The last gear of a toy robot's foot drive turns the 3 mm steel wheel axle at a quarter of the speed of its pinion. That pinion has 10 teeth, module 0.5, 20° pressure angle, profile shift +0.2 and 3.4 mm face, and its centre is 12.6 mm from the axle's. Directly beside it on the same pin sits a larger gear, which comes within 4.7 mm of the axle's centre. The axle has a knurl 5.5 mm long for this gear, and the case leaves a radius of 10.8 mm. It must pass 60 mN·m at 100 rpm, lightly greased, and we need 120,000 a year.

A quarter of the pinion's speed means 40 teeth. A profile shift of -0.2 balances the pinion's +0.2, so the standard centre distance stays 12.5 mm and the given 12.6 leaves 0.1 mm of play. The tip diameter is 20.8 mm, 0.4 mm clear of the case.

Acetal runs quietly with little grease, and teeth this small are moulded, not cut, at this volume. The face is 2.2 mm wide, narrower than the pinion's, so it stays in mesh if it sits a little to one side. At 60 mN·m the tooth force is 60/10 = 6 N, about 16 MPa at the root (form factor 0.35).

The torque enters the axle by a press fit. 2.2 mm alone would grip little of the knurl, so a 6.4 mm hub lengthens the bore to 6.2 mm. It passes the neighbouring gear with 1.5 mm to spare. The bore is 2.97 mm, with a lead-in at each end.

The model, in CadQuery:

```python
"""Axle gear."""

import math
import cadquery as cq

DRAFT = 1

MODULE = 0.5
LAST_GEAR = 40
SHIFT = 0.2
AXLE = (3, 44)
PRESS = 0.03  # interference on the bare shaft; knurls stand 0.08 proud and bite deeper, but are drawn plain
GEAR_W = 2.2


def polar(r, degrees):
    return r * math.cos(math.radians(degrees)), r * math.sin(math.radians(degrees))


def slope(degrees):
    return math.tan(math.radians(degrees))


def lathe(profile):
    """A profile of (radius, z) turned about the z axis."""
    return cq.Workplane("XZ").polyline(profile).close().revolve(360, (0, 0), (0, 1))


def post(d, h, draft=DRAFT):
    """A round of diameter d at z = 0, which narrows on its way down."""
    return lathe([(0, 0), (d / 2, 0), (d / 2 - h * slope(draft), -h), (0, -h)])


def teeth(count, shift, z0, z1, phase=0):
    """Involute teeth of 20 degrees; with no phase, one points along x."""
    pitch, pressure = MODULE * count / 2, math.radians(20)
    base, root, tip = pitch * math.cos(pressure), pitch + MODULE * (shift - 1.25), pitch + MODULE * (shift + 1)
    involute = lambda r: math.tan(a := math.acos(min(base / r, 1))) - a
    half = lambda r: math.degrees((math.pi / 2 + 2 * shift * math.tan(pressure) - 0.05) / count + involute(pitch) - involute(r))
    radii, flanks = [root + (tip - root) * k / 3 for k in range(4)], []
    for middle in (360 * (k + phase) / count for k in range(count)):
        for way, run in ((-1, radii), (1, radii[::-1])):
            flanks.append([polar(r, middle + way * half(r)) for r in run])

    outline = cq.Workplane("XY", origin=(0, 0, z0)).moveTo(*flanks[0][0]).spline(flanks[0][1:], includeCurrent=True)
    for flank in flanks[1:]:
        outline = outline.lineTo(*flank[0]).spline(flank[1:], includeCurrent=True)
    return outline.close().extrude(z1 - z0)


def bore(d, z0, z1, lead=0.3):
    """A through hole with a lead-in at each end."""
    r, mouth = d / 2, d / 2 + lead - 0.05
    return lathe([(0, z0), (mouth, z0), (r, z0 + lead), (r, z1 - lead), (mouth, z1), (0, z1)])


gear = (
    teeth(LAST_GEAR, -SHIFT, 0, GEAR_W, 0.5)
    .union(post(6.4, 4))
    .cut(bore(AXLE[0] - PRESS, -4, GEAR_W))
)

result = gear
```
